A drone's wing is screwed down on two removable rails above its fuel tank. Design one rail.

Datum: the axis of the vertical M8 screw that fixes its rear end to a 19 mm square post.
- Two M8 wing screws enter from above, 55 and 236 mm ahead, leaning back 3°.
- The nose plugs into a 9 mm plywood bulkhead whose rear face is 310.5 mm ahead.
- The wing's feet rest on the top face. The tank strap lies about 22 mm below that face.
- In a 4 g pull-up the front wing screw pulls up with 1.14 kN.
- With the rear screw out, the rail must slide back and lift away, so that the tank can come out.
- Fuel vapour and damp.
- 400 a year.

The rail is a beam held at both ends, with its load near the nose. 1.14 kN at 236 mm of a 310 mm span gives 64 N m. A 19.05 mm square bar of 6061-T6 has 0.67 cm³ left beside an 8 mm hole, so the stress is 96 MPa against a yield near 275 MPa. The bar also fits the 22 mm above the tank strap.

It is sawn to 335 mm and needs no milling. The nose passes through the bulkhead and 6 mm beyond, so it holds without a screw and pulls out backward.

Both wing holes are tapped M8 right through and drilled at 3°, in line with the holes in the wing's feet, whose undersides are cut at 3° to lie flat on the rail. No loose nuts are needed above the tank. The rear hole is a plain 8.5 mm, because its thread is in the post.

CAD program (CadQuery, mm):

```python
"""Wing rail. Its nose plugs into the front bulkhead and its tail is screwed on a post: with both rails out, the tank lifts out through the wing's saddle.
Drawn from the middle of its rear end, 9.5 mm behind the axis of the rear screw; x runs forward and z up."""

import math
import cadquery as cq

BULKHEAD = 9
FRONT_Y = 355
STRUT_WALL_Y = 54
INCIDENCE = 3
WING_TE = (0, -8, -3)
AILERON_Y = 67
HINGE_BACK = 4.5
SPAR_Y = 265
REAR_SPAR = 25.4  # widths of the bars
MAIN_SPAR = 25.4
WING_LUG = 19.05
RAIL_POST = 19.05
RAIL_TENON = BULKHEAD + 6
WING_RAIL_Y, WING_SEAT = STRUT_WALL_Y - RAIL_POST, -26
WING_RAIL = 19.05  # square
WING_RAIL_LENGTH = FRONT_Y + RAIL_TENON - WING_RAIL_Y


def sin(degrees):
    return math.sin(math.radians(degrees))


def cos(degrees):
    return math.cos(math.radians(degrees))


def wing_lug_seat(y):
    """Where the lug at y along the tilted wing meets the level rail."""
    return WING_TE[1] + (y - (WING_SEAT - WING_TE[2]) * sin(INCIDENCE)) / cos(INCIDENCE)


REAR_SPAR_Y = AILERON_Y + HINGE_BACK
WING_LUG_YS = (SPAR_Y + (MAIN_SPAR + WING_LUG) / 2, REAR_SPAR_Y + REAR_SPAR + WING_LUG / 2)

rail = cq.Workplane("YZ").rect(WING_RAIL, WING_RAIL).extrude(WING_RAIL_LENGTH)

# M8 holes, square to the wing
for y in WING_LUG_YS:
    x = wing_lug_seat(y) - WING_RAIL_Y
    plane = cq.Plane(
        origin=(x - sin(INCIDENCE), 0, WING_RAIL / 2 + cos(INCIDENCE)),
        xDir=(0, 1, 0),
        normal=(sin(INCIDENCE), 0, -cos(INCIDENCE)),
    )
    rail = rail.cut(cq.Workplane(plane).circle(8 / 2).extrude(WING_RAIL + 2))

# rear screw, into the post
rail = rail.cut(cq.Workplane("XY").center(RAIL_POST / 2, 0).circle(8.5 / 2).extrude(WING_RAIL, both=True))

result = rail
```
